- Gives firm threads at an upper corner of a cart's side frame, which is built from 35 mm square tube with 2 mm walls.
- Datum: the frame's end face and top; sizes run inward and down. The leg fills 0 to 35 inward. The top tube continues inward, 0 to 35 down.
- An arch of 3 mm sheet is fixed to the pad's free side by three M8 screws, 17.5 in and 22, 60 and 104 down. The outer two go on through the leg into a threaded block inside it.
- A 2 mm side panel, from behind, takes M6 screws 51 in and 52, 86 and 106 down.
- Each corner passes 426 N upward and 150 N along the cart.
- Indoors; 800 a year.

Two millimetres of tube wall hold no M8 thread worth having, and the panel's screws land beside the leg where there is no metal at all. A thick plate welded to leg and top tube answers both.

I make it 10 mm thick. An M8 x 12 through the arch's 3 mm sheet then has 9 mm of thread and stops short of the leg. An M6 x 10 through the panel has 8 mm.

Only the middle M8 hole is tapped. The outer two are 9 mm clearance holes, because their screws have to pull the block in the leg toward the pad. A thread here would stop them from clamping.

The outline is 61 x 112 mm. It runs from the end face to 10 mm past the panel's screws, and from 4 to 116 down, so it overlaps both tubes for the welds. S235 plate is cut by laser, then drilled, tapped and tumbled. The corners are R3.

CAD program (build123d, mm):

```python
"""Arch pad. Welded to leg and top tube, it takes the bolts of the arch and of the panel.

Origin: on the floor under the middle of the frame's length, halfway through the plate. z is up; the frame's end face is at y = 305, its top at z = 580.
"""

import math
from build123d import *

CART_L = 610
TUBE = 35
TUBE_R = 4
FRAME_TOP = 580
LEG_Y = (CART_L - TUBE) / 2
ARCH_Z = 464
PANEL_BOLT_Y, PANEL_BOLTS_Z = 254, (474, 494, 528)
ARCH_PAD, ARCH_BOLT_Y, ARCH_BOLTS_Z = 10, LEG_Y, (476, 520, 558)  # the outer two also clamp the threaded block in the leg
CLEAR = {3: 3.4, 4: 4.5, 5: 5.5, 6: 6.6, 8: 9, 10: 11}
X = Vector(1, 0, 0)
Y = Vector(0, 1, 0)
CUT = Mode.SUBTRACT


def outline(*corners):
    """A sketch through corners (x, y), or (x, y, radius) where one is rounded."""
    runs = []
    for before, corner, after in zip(corners[-1:] + corners[:-1], corners, corners[1:] + corners[:1]):
        tip = Vector(*corner[:2])
        if len(corner) < 3 or not corner[2]:
            runs.append([tip])
            continue
        a, b = (Vector(*before[:2]) - tip).normalized(), (Vector(*after[:2]) - tip).normalized()
        half = math.acos(a.dot(b)) / 2
        leg, bulge = corner[2] / math.tan(half), corner[2] / math.sin(half) - corner[2]
        runs.append([tip + a * leg, tip + (a + b).normalized() * bulge, tip + b * leg])
    with BuildSketch() as sketch:
        with BuildLine():
            for run, following in zip(runs, runs[1:] + runs[:1]):
                if len(run) == 3:
                    ThreePointArc(*run)
                if (run[-1] - following[0]).length > 1e-6:
                    Line(run[-1], following[0])
        make_face()
    return sketch.sketch


def slab(sketch, axis, start, end, mode=Mode.ADD):
    """Extrudes a sketch along an axis. Its two directions are y, z along X; x, z along Y; x, y along Z."""
    plane = Plane.YZ.offset(start) if axis is X else Plane.XZ.offset(-start) if axis is Y else Plane.XY.offset(start)
    extrude(plane * sketch, amount=abs(end - start), dir=axis * math.copysign(1, end - start), mode=mode)


def rounds(d, axis, spots, start, end, mode=Mode.ADD):
    """Round bosses along an axis, at spots given as for slab."""
    with BuildSketch(mode=Mode.PRIVATE) as circles:
        with Locations(*spots):
            Circle(d / 2)
    slab(circles.sketch, axis, start, end, mode)


def holes(d, axis, spots, start, end):
    rounds(d, axis, spots, start, end, CUT)


t = ARCH_PAD / 2
with BuildPart() as pad:
    slab(outline(*[(y, z, 3) for y, z in ((PANEL_BOLT_Y - 10, ARCH_Z), (CART_L / 2, ARCH_Z), (CART_L / 2, FRAME_TOP - TUBE_R), (PANEL_BOLT_Y - 10, FRAME_TOP - TUBE_R))]), X, -t, t)
    holes(8, X, [(ARCH_BOLT_Y, ARCH_BOLTS_Z[1])], -t, t)
    holes(CLEAR[8], X, [(ARCH_BOLT_Y, z) for z in ARCH_BOLTS_Z[::2]], -t, t)
    holes(6, X, [(PANEL_BOLT_Y, z) for z in PANEL_BOLTS_Z], -t, t)

result = pad.part
```
